Between a fishing drone's hull and its battery lid, this seal must keep out sea water at 1 m depth, or 10 kPa, over hundreds of openings. It lies on a flat ledge round the hatch's centre. Outside, the ledge is an octagon 142.6 mm across flats; inside it ends at a lip 2.4 mm high, whose outer faces are 116.6 mm apart along x and y and 120.6 mm along the diagonals. The closed lid stops 3 mm above the ledge. Four round stops on the lid, 6.6 mm across, pass through the seal on x and y, 65 mm from the centre. A key on the lid, about 2 mm wide, reaches 62.4 mm out on one diagonal. The moulded faces may be uneven by a few tenths. 3,000 a year.

Uneven moulded faces and only four clamping points call for a seal with much travel and little force. Solid rubber would bend the lid before it closed the low spots. I cut the ring from closed-cell silicone sponge, 5 mm thick, with adhesive underneath so that it stays on the ledge.

At 3 mm it is squeezed by 40% and presses with about 110 kPa, eleven times the water's pressure. That leaves room for less squeeze between the stops.

The ring is 141.6 mm across outside, 0.5 mm clear of the ledge's wall, and 0.1 mm clear of the lip. The lip backs its inner edge and still stands 0.6 mm below the closed lid.

The holes are 7.2 mm across, for 0.3 mm round each stop. Between hole and lip 3 mm of sponge remain, and 2.2 mm between hole and outer edge. These are the narrowest strips of the seal.

Each diagonal has a notch for the lid's key, though only one is used. The ring can then be stuck down in any of four positions.

CAD program (build123d, mm):

```python
"""Hatch gasket."""

import math
from build123d import *

ARMS = (225, 315, 45, 135)  # the two front arms, then the two rear ones
LID_AF = 142
LID_CORNER = 16
OPENING_AF, OPENING_W, OPENING_CORNER = 118, 114, 8  # toward the arms, and at the screws, where the ledge is wider
LEDGE_LIP_T = 1.3
GASKET_T = 5
GASKET_PLAY, GASKET_HOLE = 0.1, 7.2  # round the lip, and round the lid's stops: 3 of sponge stand inside each hole
LOCK_R = 65  # hatch screws from the middle
KEY_R, KEY_W, KEY_T = 60, 2, 4.6  # the lid's key: its middle from the hatch's centre, its width, and its length outward
CUT = Mode.SUBTRACT


def sin(degrees):
    return math.sin(math.radians(degrees))


def cos(degrees):
    return math.cos(math.radians(degrees))


def ring_of(radius, count, start=0):
    return [(radius * cos(start + 360 * k / count), radius * sin(start + 360 * k / count)) for k in range(count)]


def octagon(flats, corner):
    with BuildSketch() as outline:
        RegularPolygon(flats / 2, 8, major_radius=False, rotation=22.5)
        fillet(outline.vertices(), corner)
    return outline.sketch


def hatch_opening(more=0.0):
    with BuildSketch() as outline:
        Rectangle(OPENING_W + 2 * more, OPENING_W + 2 * more)
        Rectangle(OPENING_AF + 2 * more, OPENING_AF + 2 * more, rotation=45, mode=Mode.INTERSECT)
        fillet(outline.vertices(), OPENING_CORNER + more)
    return outline.sketch


with BuildPart() as gasket:
    with BuildSketch():
        add(octagon(LID_AF - 0.4, LID_CORNER - 0.2))
        add(hatch_opening(LEDGE_LIP_T + GASKET_PLAY), mode=CUT)
        with Locations(*ring_of(LOCK_R, 4)):
            Circle(GASKET_HOLE / 2, mode=CUT)
        with PolarLocations(KEY_R - 2, 4, ARMS[0]):  # clear of the lid's key, whichever way it is laid
            RectangleRounded(KEY_T + 5.5, KEY_W + 2, 1, mode=CUT)
    extrude(amount=GASKET_T)

result = gasket.part
```
